Front shell of a toy robot's torso. Datum: hip axis at mid-width; x left, y rearward, z up, in mm.

- Rear shell: meets it at y = 0. Five 2.3 mm screws come from behind at (x, z) = (±19, 68.5), (±19, 25), (0, -15). The lower three also clamp 2 mm pelvis ears, whose front faces lie at y = -19, -19 and -11.
- Neck: 16 mm journal, flanges above z = 76 and below 73.7.
- Arms, z = 56: 14 mm journals at x = ±39.4, 17.6 mm collars inside x = ±37.6, 8.4 mm stubs at ±25.75. A stop lug of 14 mm radius turns with each, near x = ±36, and must stop 70° either side of pointing straight down. The rod that swings each arm hangs on a pin at x = ±27 to ±29.6, and must be kept from sliding off inward.
- Thighs at x = ±30 swing through the underside, from 19° forward to 9° back of this datum's z axis: 14° each way from the vertical, as the torso leans 5° forward.
- Chest: 12.4 mm button at z = 56; three 7.8 mm windows, pitch 10.3, z = 34.6; their flanges seat at y = -40.8. Board front at y = -33.6, holes (±11, 47).
- Load: 90 N on a fist, 56 from the shoulder axis, any direction.
- 100,000 a year.

Neck and arms cross the seam, so I put half of each bearing in this shell and half in the rear one. They are then laid in and trapped, and the mould still opens straight. The material is ABS with 2 mm walls, for a polished skin and screws that tap into it.

An outward pull of 90 N lands on the ring between collar and 14.2 mm bore: 85 mm² over both shells, about 1 MPa. Taken at the fist, the same pull also tips the arm, with 90 x 56 N mm over the 13.65 mm between its bearings, so 370 N reaches the inner rib. That rib is 1.8 mm thick, so the 8.4 mm stub presses on it with about 24 MPa, where ABS yields near 40. Its roots are rounded by 0.5 mm, so that they don't act as notches.

Ledges beside the shoulders stop the arm's lug. At the end of the swing, 90 N across the fist presses the lug on one ledge with 90 x 56 / 11.3 = 446 N, 1.6 mm from its root, and on 5 mm of a ledge 3.2 mm thick that would be 84 MPa, where ABS yields near 40. So the ledges are 5.5 mm thick, which brings it down to 28 MPa. Being so much thicker than the 2 mm wall, they will leave a sink mark that shows on the polished skin beside the arm, which I accept for a stop that holds. At the other end of the swing the lug meets the rear shell, so I ask its designer for ledges of 5.5 mm too, with their undersides at z = 58.6 as here. Collars behind the chest seat the button and windows, and long bosses reach back to the screws. A 1.2 mm lip locates the rear shell. The belt and the chest groove are styling.

The part in FreeCAD (millimetres):

```python
"""Torso front."""

import math
import FreeCAD as App
import Part
from FreeCAD import Vector

OUT, IN, REAR, FRONT, UP, DOWN = (1, 0, 0), (-1, 0, 0), (0, 1, 0), (0, -1, 0), (0, 0, 1), (0, 0, -1)
BODY_WALL = 2.0  # head and torso
DRAFT = 0.7
PIN_DRAFT = 0.55
SHELL_DRAFT = 1.5
SHUT_OFF = 3  # an opening's edge leans so much where the halves of the mould meet along it
RIB_ROOT_R = 0.5
LIP_HEIGHT = 1.2
RUNNING = 0.2  # play of a moulded journal, which runs greased
PILOT_D = 1.9
BOSS_D = 5.0
SHOULDER_Z = 56  # above the hips
TIE_POST_D = 3
TORSO = ((-23.5, 8, 10, 2.2, 8, 2.2), (-22, 15, 19, 2.4, 15, 2.4), (-17, 23.5, 28, 2.7, 22, 2.6), (-8, 30.5, 35, 2.8, 29, 3),
         (3, 34.5, 39, 2.8, 35, 3.4), (17, 37, 42, 2.9, 40, 4), (34, 39, 44.5, 3, 43, 4.5), (46, 40, 45.7, 3, 44.5, 5),
         (58, 40.5, 45, 3, 45, 5), (68, 39.5, 42.5, 3, 44.5, 5), (73, 37, 39.5, 3, 42, 5), (75.5, 33, 36, 3, 38, 5), (76, 30, 33, 3, 35, 5))
TORSO_TOP = TORSO[-1][0]
BELT_Z, BELT_WIDTH, BELT_PROUD = 17.5, 3.4, 0.8
CHEST_PANEL = ((-7, 48.5, 4.3), (7, 48.5, 4.3), (18.5, 78, 2.5), (-18.5, 78, 2.5))
GROOVE_WIDTH, GROOVE_DEPTH = 0.8, 0.5
BUTTON_Z = 56
BUTTON_D = 12.4
WINDOW_Z = 34.6
WINDOW_PITCH = 10.3
WINDOW_D = 7.8
COLLAR_Y = -40.8  # button and windows seat here
CHEST_BOARD_Y = -32
CHEST_SCREWS = ((11, 47), (-11, 47))
CHEST_POST, CHEST_TIE_Y = (-19.5, 40), -22  # the chest board's wires are tied here
CROTCH_X = 11.5  # on the seam; it widens from there
HIP_OPENING = ((-27, -30, 7), (22, -30, 7), (12.5, 3.1, 9.8), (0, -46, 60), (-13.7, 3.4, 9.8))
TORSO_JOINT_Y = -19
TOP_SCREWS = ((19, 68.5), (-19, 68.5))
WAIST_SCREWS = ((19, 25), (-19, 25))
CROTCH_SCREWS = ((0, -15),)
CROTCH_JOINT_Y = -11
SHOULDER_JOURNAL_D, SHOULDER_COLLAR_D, SHOULDER_STUB_D = 14, 17.6, 8.4
SHOULDER_IN_X, SHOULDER_OUT_X, SHOULDER_RIB_X, SHOULDER_RIB = 37.7, 41.1, 25.75, 1.8
ARM_LEDGE = 5.5  # thick enough for a pull across the fist at the end of the swing
ARM_STOP_X = 34.95
ARM_STOP_RISE = 2.5
NECK_D = 16
BOARD = 1.6


def tan(degrees):
    return math.tan(math.radians(degrees))


def unit(vector):
    return Vector(vector).normalize()


def spot(way, level, u, v):
    """A point so far along that way's axis; u and v are the other two coordinates, in order."""
    return Vector(level, u, v) if way[0] else Vector(u, level, v) if way[1] else Vector(u, v, level)


def grown(circles, by):
    return [(u, v, r + by) for u, v, r in circles]


def corners(width, height, radius, u=0.0, v=0.0):
    """The circles of a rounded rectangle."""
    a, b = width / 2 - radius, height / 2 - radius
    return [(u - a, v - b, radius), (u + a, v - b, radius), (u + a, v + b, radius), (u - a, v + b, radius)]


def band(way, level, circles):
    """The closed line that a band takes round the circles, counter-clockwise."""
    normals = []
    for (u0, v0, r0), (u1, v1, r1) in zip(circles, [*circles[1:], circles[0]]):
        normals.append(math.atan2(v1 - v0, u1 - u0) - math.acos((r0 - r1) / math.hypot(u1 - u0, v1 - v0)))
    on = lambda c, a: spot(way, level, c[0] + c[2] * math.cos(a), c[1] + c[2] * math.sin(a))
    edges = []
    for k, circle in enumerate(circles):
        start, end = normals[k - 1], normals[k]
        sweep = (end - start) % math.tau
        edges.append(Part.Arc(on(circle, start), on(circle, start + sweep / 2), on(circle, end)).toShape())
        edges.append(Part.makeLine(on(circle, end), on(circles[(k + 1) % len(circles)], end)))
    return Part.Wire(edges)


def prism(way, level, circles, length, draft=DRAFT):
    """That outline, extruded along the way. It narrows by the draft, or widens if this is negative."""
    if not draft:
        return Part.Face(band(way, level, circles)).extrude(Vector(*way) * length)
    return Part.makeLoft([band(way, level, circles), band(way, level + sum(way) * length, grown(circles, -length * tan(draft)))], True, True)


def section(points):
    """A half section (radius, height) to revolve about Z."""
    return Part.Face(Part.makePolygon([Vector(r, 0, z) for r, z in [*points, points[0]]]))


def turned(at, way, points):
    """That half section, revolved about the way from a point."""
    axis = Vector(*way)
    across = unit(axis.cross(Vector(0.3, 0.5, 0.8)))
    solid = section(points).revolve(Vector(0, 0, 0), Vector(0, 0, 1), 360)
    solid.Placement = App.Placement(Vector(*at), App.Rotation(across, axis.cross(across), axis, "ZXY"))
    return solid


def peg(at, way, d, length, draft=DRAFT):
    return turned(at, way, [(0, 0), (d / 2, 0), (d / 2 - length * tan(draft), length), (0, length)])


def bore(at, way, d, depth, lead=0.3, draft=0.0):
    """A hole with a lead-in."""
    return turned(at, way, [(0, -0.5), (d / 2 + lead, -0.5), (d / 2 + lead, 0), (d / 2, lead), (d / 2 - depth * tan(draft), depth), (0, depth)])


def slab(x0, x1, y0, y1, z0, z1):
    return Part.makeBox(abs(x1 - x0), abs(y1 - y0), abs(z1 - z0), Vector(min(x0, x1), min(y0, y1), min(z0, z1)))


def beyond(way, level=0.0, reach=150):
    """All that lies past that level, along the way."""
    return slab(*(c for k in way for c in ((level, level + k * reach) if k else (-reach, reach))))


def beyond_plane(at, normal):
    """All that lies past a leaning plane, along its normal."""
    block = beyond(UP)
    block.Placement = App.Placement(at, App.Rotation(Vector(0, 0, 1), normal))
    return block


def boss(at, way, length, d=BOSS_D):
    """A screw boss, from its tip back to its wall."""
    return turned(at, way, [(0, 0), (d / 2 - 0.3, 0), (d / 2, 0.3), (d / 2 + length * tan(DRAFT), length), (0, length)])


def pilot(at, way, depth):
    return bore(at, way, PILOT_D, depth, 0.3, PIN_DRAFT)


def clipped(features, outside):
    """Bosses and ribs, ended in the wall that they stand on."""
    return [solid for feature in features for solid in feature.cut(outside).Solids]


def spacing(a, b):
    return math.hypot(b[0] - a[0], max(abs(v - u) for u, v in zip(a[1:4], b[1:4])))


def running_total(lengths):
    """The sums so far, from 0."""
    run = [0.0]
    for length in lengths:
        run.append(run[-1] + length)
    return run


def through(rows):
    """Closely spaced rows on curves that pass through the given ones and never overshoot them."""
    steps = [spacing(a, b) for a, b in zip(rows, rows[1:])]
    rates = [[(v - u) / h for u, v in zip(a, b)] for a, b, h in zip(rows, rows[1:], steps)]
    slopes = [rates[0], *([2 * p * q / (p + q) if p * q > 0 else 0 for p, q in zip(a, b)] for a, b in zip(rates, rates[1:])), rates[-1]]
    fine = []
    for k, h in enumerate(steps):
        count = math.ceil(h / 0.3)
        for t in (i / count for i in range(count)):
            fine.append([(1 + 2 * t) * (1 - t) ** 2 * a + t * (1 - t) ** 2 * h * p + t * t * (3 - 2 * t) * b + t * t * (t - 1) * h * q
                         for a, b, p, q in zip(rows[k], rows[k + 1], slopes[k], slopes[k + 1])])
    return [*fine, list(rows[-1])]


def between(rows, column, value):
    """The row at which that rising column has the value."""
    k, last = 1, len(rows) - 1
    while k < last:
        middle = (k + last) // 2
        if rows[middle][column] > value:
            last = middle
        else:
            k = middle + 1
    a, b = rows[k - 1], rows[k]
    t = min(max((value - a[column]) / (b[column] - a[column]), 0), 1)
    return [u + (v - u) * t for u, v in zip(a, b)]


def inset(fine, wall):
    """The rows of the surface that lies one wall further in (further out, if the wall is negative)."""
    reach, way = abs(wall), math.copysign(1, wall)
    z0, z1 = fine[0][0], fine[-1][0]
    rows = []
    for row in fine:
        z = z0 + wall + (row[0] - z0) * (z1 - z0 - 2 * wall) / (z1 - z0)
        ring = [(between(fine, 0, z + reach * math.sin(a)), reach * math.cos(a)) for a in (math.pi * k / 32 for k in range(-16, 17))]
        edge = lambda column, sign: sign * way * min(way * sign * r[column] - gap for r, gap in ring)
        rows.append([z, edge(1, -1), edge(2, 1), max(edge(3, 1), 0.5), ring[16][0][4]])
    return rows


def depth_at(rows, u, z):
    """How far the skin stands from the parting there."""
    _, start, end, depth, fullness = between(through(rows), 0, z)
    share = abs(2 * u - start - end) / (end - start)
    high = depth
    for _ in range(4):
        high = depth * max(1 - (share / (1 - tan(SHELL_DRAFT) * high * 2 / (end - start))) ** fullness, 0) ** (1 / fullness)
    return high


def spline(points, first, last):
    """A smooth cubic through the points, one unit of parameter apart, with these derivatives at its ends."""
    count = len(points) - 1
    sums, factors = [first], [0.0]
    for k in range(1, count):
        factor = 1 / (4 - factors[-1])
        sums.append(((points[k + 1] - points[k - 1]) * 3 - sums[-1]) * factor)
        factors.append(factor)
    slopes = [last]
    for k in range(count - 1, 0, -1):
        slopes.append(sums[k] - slopes[-1] * factors[k])
    slopes = [first, *slopes[::-1]]
    poles = [points[0], points[0] + first * (1 / 3)]
    for k in range(1, count):
        poles.append((points[k] + slopes[k] * (1 / 3)) * 2 - (points[k + 1] - slopes[k + 1] * (1 / 3)))
    poles += [points[-1] - last * (1 / 3), points[-1]]
    curve = Part.BSplineCurve()
    curve.buildFromPolesMultsKnots(poles, [4] + [1] * (count - 1) + [4], [float(k) for k in range(count + 1)], False, 3)
    return curve.toShape()


def arch(middle, across, rise, fullness, past):
    """Half an outline that stands on the parting: fullness 2 is an ellipse, 6 nearly square. It leans in by its draft."""
    turns = [k * math.pi / 400 for k in range(401)]
    highs = [abs(math.sin(t)) ** (2 / fullness) if 0 < k < 400 else 0 for k, t in enumerate(turns)]
    lean = min(tan(SHELL_DRAFT) * rise.Length / across.Length, 0.5)
    under = unit(rise) * past
    fine = [middle - under * (1 - h) + rise * h + across * ((1 - lean * h) * math.copysign(abs(math.cos(t)) ** (2 / fullness), math.cos(t))) for t, h in zip(turns, highs)]
    run = running_total((b - a).Length for a, b in zip(fine, fine[1:]))
    spots = [(s, p.x, p.y, p.z) for s, p in zip(run, fine)]
    points = [fine[0], *(Vector(*between(spots, 0, run[-1] * k / 16)[1:]) for k in range(1, 16)), fine[-1]]
    ways = [unit((rise + under) * way - across * lean) * (run[-1] / 16) for way in (1, -1)]
    return Part.Wire([spline(points, *ways), Part.makeLine(points[-1], points[0])])


def sculpt(rows, wall=0.0, past=0.0):
    """Half a smooth body, lofted up Z through rows (z, from, to, depth, fullness). It stands on the XZ plane, to the front.
    wall: the surface so far inside. past: it runs on so far beyond the parting."""
    fine = inset(through(rows), wall) if wall else through(rows)
    run = running_total(spacing(a, b) for a, b in zip(fine, fine[1:]))
    fine = [[*row, s] for row, s in zip(fine, run)]
    count = min(3 * len(rows), 30)
    even = [between(fine, 5, run[-1] * k / (count - 1)) for k in range(count)]
    side = Vector(*OUT)
    wires = []
    for z, start, end, depth, fullness, _ in even:
        share = (z - even[0][0]) / (even[-1][0] - even[0][0])
        rise = (Vector(*FRONT) + Vector(*UP) * (tan(1) * ((1 - share) ** 3 - share ** 3))) * depth
        wires.append(arch(side * ((start + end) / 2) + Vector(0, 0, z), side * ((end - start) / 2), rise, fullness, past))
    return Part.makeLoft(wires, True, False, False, 8)


def half_rows(rows):
    """The rows of the front half."""
    return [(row[0], -row[1], row[1], row[2], row[3]) for row in rows]


def skin(rows, wall=0.0, past=0.0):
    return sculpt(half_rows(rows), wall, past)


def room(rows, wall):
    return skin(rows, wall, 1.0)


def skin_depth(rows, u, z):
    return depth_at(half_rows(rows), u, z)


def outside_of(way, body):
    """What lies on that side of the parting and outside the body."""
    return beyond(way, 0.2 * sum(way)).cut(body)


def parting_face(rows, wall):
    return min(skin(rows, wall).Faces, key=lambda face: face.BoundBox.YLength)


def rim(rows, outer, inner, start, end):
    """A ring that follows the parting, between two depths under the skin."""
    ring = lambda wall, a, b: parting_face(rows, wall).extrude(Vector(*REAR) * (b - a)).translated(Vector(0, a, 0))
    return ring(outer, start, end).cut(ring(inner, start - 1, end + 1))


def lip(rows):
    """The tongue on the rim of a front shell."""
    return rim(rows, 1.0, BODY_WALL - 0.1, 0, LIP_HEIGHT)


def hip_openings():
    """Where the thighs come out of the shell."""
    opening = prism(OUT, CROTCH_X - 1, HIP_OPENING, 35, 0).common(beyond_plane(Vector(CROTCH_X, 0, 0), Vector(1, tan(SHUT_OFF), 0)))
    return [opening, opening.mirror(Vector(0, 0, 0), Vector(1, 0, 0))]


def belt(way):
    return skin(TORSO, -BELT_PROUD).common(prism(way, 0, corners(100, BELT_WIDTH + 0.6, 0.8, 0, BELT_Z), 50, PIN_DRAFT))


def shoulder_pads(way):
    """Half the thrust ring under each arm."""
    ring = [(0, 0), (SHOULDER_COLLAR_D / 2, 0), (SHOULDER_COLLAR_D / 2, 1.65), (SHOULDER_JOURNAL_D / 2, 1.8), (0, 1.8)]
    return [turned(spot(side, side[0] * (SHOULDER_OUT_X - 1.8), 0, SHOULDER_Z), side, ring).common(beyond(way)) for side in (OUT, IN)]


def torso_room(way):
    """The hollow of a shell. A rib with rounded roots stands in it at each shoulder: the arm's inner bearing, which also keeps the arm's rod on its pin."""
    ribs = [prism(way, -2 * way[1], corners(SHOULDER_RIB - 0.04, 28.4, 0.3, side * SHOULDER_RIB_X, SHOULDER_Z + 4.7), 50, -PIN_DRAFT) for side in (1, -1)]
    ceiling = beyond_plane(Vector(0, 0, TORSO_TOP - BODY_WALL - 0.02), Vector(0, way[1] * tan(1), 1))
    hollow = room(TORSO, BODY_WALL).cut(ceiling).cut(ribs).Solids[0]
    on_rib = lambda at: abs(abs(at.x) - SHOULDER_RIB_X) < SHOULDER_RIB and at.y * way[1] > 5
    return hollow.makeFillet(RIB_ROOT_R, [edge for edge in hollow.Edges if on_rib(edge.CenterOfMass) and edge.CenterOfMass.z > SHOULDER_Z])


def shoulder_ribs(way):
    """At each shoulder: the face for the arm's collar, and the ledge that stops its lug."""
    ribs = ((0, 2, SHOULDER_COLLAR_D + 0.4, SHOULDER_IN_X + 1, SHOULDER_Z),
            (SHOULDER_COLLAR_D / 2, 5, ARM_LEDGE, ARM_STOP_X + 2.5, SHOULDER_Z + ARM_STOP_RISE + ARM_LEDGE / 2 + 0.06))
    return [prism(way, way[1] * start, corners(width, height, 0.3, side * x, z), 48, -PIN_DRAFT) for start, width, height, x, z in ribs for side in (1, -1)]


def torso_bores():
    holes = [peg((0, 0, TORSO_TOP - 4), UP, NECK_D + RUNNING, 6, 0), peg((-SHOULDER_RIB_X - 2, 0, SHOULDER_Z), OUT, SHOULDER_STUB_D + RUNNING, 2 * SHOULDER_RIB_X + 4, 0)]
    return holes + [peg((side[0] * (SHOULDER_IN_X - 2), 0, SHOULDER_Z), side, SHOULDER_JOURNAL_D + RUNNING, 7, 0) for side in (OUT, IN)]


def torso_joints():
    """Each screw of the torso: x, y of the front boss's tip, z, and whether it clamps an ear of the pelvis."""
    return ([(x, TORSO_JOINT_Y, z, False) for x, z in TOP_SCREWS] + [(x, TORSO_JOINT_Y, z, True) for x, z in WAIST_SCREWS]
            + [(x, CROTCH_JOINT_Y, z, True) for x, z in CROTCH_SCREWS])


def windows():
    return [k * WINDOW_PITCH for k in (-1, 0, 1)]


def chest_holes():
    """For the button, with its keyway, and for the three windows. They widen inward."""
    holes = [peg((0, COLLAR_Y + 1, BUTTON_Z), FRONT, BUTTON_D + 0.5, 9), prism(FRONT, COLLAR_Y + 1, corners(2.2, 4, 0.3, 0, BUTTON_Z - BUTTON_D / 2 + 0.8), 3.2, 0)]
    return holes + [peg((x, COLLAR_Y + 1, WINDOW_Z), FRONT, WINDOW_D + 0.3, 8) for x in windows()]


def countersink(x, z, d, width):
    """The dished edge of a hole in the chest, which follows the slope of the skin."""
    on = lambda u, v: Vector(u, -skin_depth(TORSO, u, v), v)
    normal = unit((on(x + d / 2, z) - on(x - d / 2, z)).cross(on(x, z + d / 2) - on(x, z - d / 2)))
    rings = ((d / 2 - 0.6, -0.75 * width - 0.3), (d / 2 + 2 * width, 0.6 * width))
    return Part.makeLoft([Part.Wire([Part.makeCircle(r, on(x, z) + Vector(*FRONT) * rise, normal)]) for r, rise in rings], True, True)


outside = outside_of(FRONT, room(TORSO, 0.7))
face = CHEST_BOARD_Y - BOARD
groove = prism(FRONT, -30, grown(CHEST_PANEL, GROOVE_WIDTH / 2), 20, 0).cut(prism(FRONT, -29, grown(CHEST_PANEL, -GROOVE_WIDTH / 2), 22, 0))

torso = skin(TORSO).fuse(belt(FRONT))
torso = torso.cut(groove.common(beyond(DOWN, TORSO_TOP - 2.2)).cut(room(TORSO, GROOVE_DEPTH)))
torso = torso.cut(torso_room(FRONT))
torso = torso.fuse([lip(TORSO).common(beyond(DOWN, TORSO_TOP - 1.05)), *shoulder_pads(FRONT)])
torso = torso.cut(hip_openings())

# collars, bosses and ribs
inner = [peg((0, COLLAR_Y, BUTTON_Z), FRONT, BUTTON_D + 5, 7, -DRAFT), prism(FRONT, COLLAR_Y, [(x, WINDOW_Z, WINDOW_D / 2 + 1.5) for x in windows()[::2]], 7, -DRAFT)]
inner += [boss((x, face, z), FRONT, 14) for x, z in CHEST_SCREWS] + [boss((x, y, z), FRONT, 30, BOSS_D + ear) for x, y, z, ear in torso_joints()]
torso = torso.fuse(clipped([*inner, *shoulder_ribs(FRONT), boss(spot(REAR, CHEST_TIE_Y + 3, *CHEST_POST), FRONT, 28, TIE_POST_D)], outside))
torso = torso.cut([pilot((x, y, z), FRONT, min(skin_depth(TORSO, x, z) + y - 3, 20)) for x, y, z, _ in torso_joints()])
torso = torso.cut([pilot((x, face, z), FRONT, skin_depth(TORSO, x, z) + face - 2) for x, z in CHEST_SCREWS])
torso = torso.cut([countersink(0, BUTTON_Z, BUTTON_D + 0.4, 1.3), *(countersink(x, WINDOW_Z, WINDOW_D + 0.2, 0.55) for x in windows())])
torso = torso.cut(chest_holes() + torso_bores())

result = torso.removeSplitter()
Part.show(result)
```
